An air spring has a pressure chamber above and a surge tank below; this part divides them and fixes both to a table leg. Positions are from the spring's axis.

- Chamber above: steel tube, 110 mm outside, 100 mm bore. Tank below: steel tube, 110 mm outside, 103 mm bore. Both joints must be airtight at 0.7 MPa.
- Once the tank is joined on, its inside must be blasted, washed and painted from above.
- A removable baffle of 90 mm diameter then closes the way to the tank, on a gasket. It has four M5 screws on a 78 mm circle, reaching 6.2 mm in.
- The leg's seat is 200 mm square, with M8 threads on a 178 mm square and a 140 mm square window.
- Three springs in four carry a valve, held by M4 screws at (71, −66) and (19, −92).
- Load: 1.4 kN down, through the tubes' walls.

We need 400 a year.

One laser-cut S235 plate, 200 mm square and 10 mm thick, does all of this. Chamber and tank have the same outside diameter, so their welds face each other and the pull between them passes straight through the plate.

The mouth is 64 mm wide. That is large enough to blast and paint through, and leaves 4.5 mm of land between its edge and the M5 threads for the gasket.

The M8 holes are 9 mm clearance holes on the 178 mm square, outside the tubes. The chamber's wall stands only 15 mm inside the edge of the leg's window, so 10 mm of steel has a short span to bridge.

Every plate gets the two M4 threads, although one in four goes unused. That keeps all 400 alike. Bolt holes and threads are drilled in a jig.

The model, in CadQuery:

```python
"""Base plate."""

import cadquery as cq

PAD, PAD_R = 200, 5  # as the leg's seat
PAD_BOLT_PITCH = 178
BASE_SCREW = 8
BASE_T = 10
TANK_MOUTH = 64  # the tank is blasted, washed and painted through it
BAFFLE_SCREW, BAFFLE_SCREWS, BAFFLE_SCREW_R = 5, 4, 39
VALVE_X, VALVE_Y = 45, -79
VALVE_SCREW, VALVE_SCREW_X, VALVE_SCREW_Y = 4, 26, 13
VALVE_SCREWS = [(VALVE_X + side * VALVE_SCREW_X, VALVE_Y + side * VALVE_SCREW_Y) for side in (1, -1)]
CLEAR = {3: 3.4, 4: 4.5, 5: 5.5, 6: 6.6, 8: 9}

result = (
    cq.Workplane("XY")
    .box(PAD, PAD, BASE_T, centered=(True, True, False))
    .edges("|Z")
    .fillet(PAD_R)
    .faces(">Z")
    .workplane(origin=(0, 0, 0))
    .rarray(PAD_BOLT_PITCH, PAD_BOLT_PITCH, 2, 2)
    .hole(CLEAR[BASE_SCREW])
    .pushPoints(VALVE_SCREWS)  # every plate can take a valve
    .hole(VALVE_SCREW)
    .pushPoints([(0, 0)])
    .hole(TANK_MOUTH)
    .polarArray(BAFFLE_SCREW_R, 0, 360, BAFFLE_SCREWS)
    .hole(BAFFLE_SCREW)
)
```
